This part holds a gearmotor on the axle line of a small indoor robot; 24 are needed a year. Measure from the axle and the gearhead's mounting face. The gearhead is 42 mm in diameter, with a 25 mm pilot 2 mm high and four M4 threads on a 35 mm circle. With its motor it weighs about 1 kg and reaches 118 mm inward; the motor, 45 mm in diameter, begins 40 mm in. A flat 6 mm steel plate, 70 mm wide, lies 36 mm below the axle and runs from 40 mm inward to 35 mm outward. It has four M5 threads for this part, 28 mm to each side of the axle, 14 and 31 mm inward. A 25 mm coupling begins 4 mm outward of the mounting face, and a bearing block 11 mm outward. Nothing may stand more than 27 mm above the axle. Output torque peaks at 6 N m, and sills shake the motor at about three times its weight.

The gearhead needs a stiff face square to a plate 36 mm below it, and only 4 mm is free before the coupling. One fold in 3 mm steel does both jobs, laser-cut and zinc plated. The foot runs 40 mm inward under the gearhead, where there is room.

The motor's weight, three times over at about 60 mm, gives 1.8 N m. Even across the pilot hole, where 45 × 3 mm is left, that is 27 MPa. The 6 N m of torque pulls on foot screws 56 mm apart with 107 N, shared by two.

Those screws sit 28 mm to each side. An M5 head there clears the 42 mm gearhead by almost 3 mm, so a key reaches it from above. The pilot hole is 25.2 mm, so the pilot centres the gearhead. The upright ends 25 mm above the axle, with 22 mm corners.

CAD program (CadQuery, mm):

```python
"""Motor bracket. The origin lies on the axle, in the gearhead's mounting face; y is up and z runs outward."""

import cadquery as cq

STEEL_T = 3
WHEEL_D = 150
AXLE_Z = WHEEL_D / 2
GEAR_PCD = 35
GEAR_PILOT = 25
BRACKET_W, BRACKET_FOOT, BRACKET_SCREWS = 70, 40, [(x, z) for x in (-28, 28) for z in (-14, -31)]
ROCKER_Z = 39
CLEAR = {3: 3.4, 4: 4.5, 5: 5.5, 6: 6.6, 8: 9}

AXLE_H = AXLE_Z - ROCKER_Z

section = [
    (-BRACKET_FOOT, -AXLE_H),
    (STEEL_T, -AXLE_H),
    (STEEL_T, 25),
    (0, 25),
    (0, STEEL_T - AXLE_H),
    (-BRACKET_FOOT, STEEL_T - AXLE_H),
]

part = (
    cq.Workplane("ZY")
    .polyline(section)
    .close()
    .extrude(BRACKET_W / 2, both=True)
    # The bend, inside and outside
    .edges(cq.selectors.NearestToPointSelector((0, STEEL_T - AXLE_H, 0)))
    .fillet(STEEL_T)
    .edges(cq.selectors.NearestToPointSelector((0, -AXLE_H, STEEL_T)))
    .fillet(2 * STEEL_T)
    # The upper corners
    .edges("|Z and >Y")
    .fillet(22)
)

# Gearhead pilot and screws
part = (
    part.copyWorkplane(cq.Workplane("XY", origin=(0, 0, STEEL_T)))
    .hole(GEAR_PILOT + 0.2, STEEL_T)
    .copyWorkplane(cq.Workplane("XY", origin=(0, 0, STEEL_T)))
    .polarArray(GEAR_PCD / 2, 45, 360, 4)
    .hole(CLEAR[4], STEEL_T)
)

# Foot screws
part = (
    part.copyWorkplane(cq.Workplane("XZ", origin=(0, -AXLE_H, 0)))
    .pushPoints(BRACKET_SCREWS)
    .hole(CLEAR[5], STEEL_T)
)

result = part
```
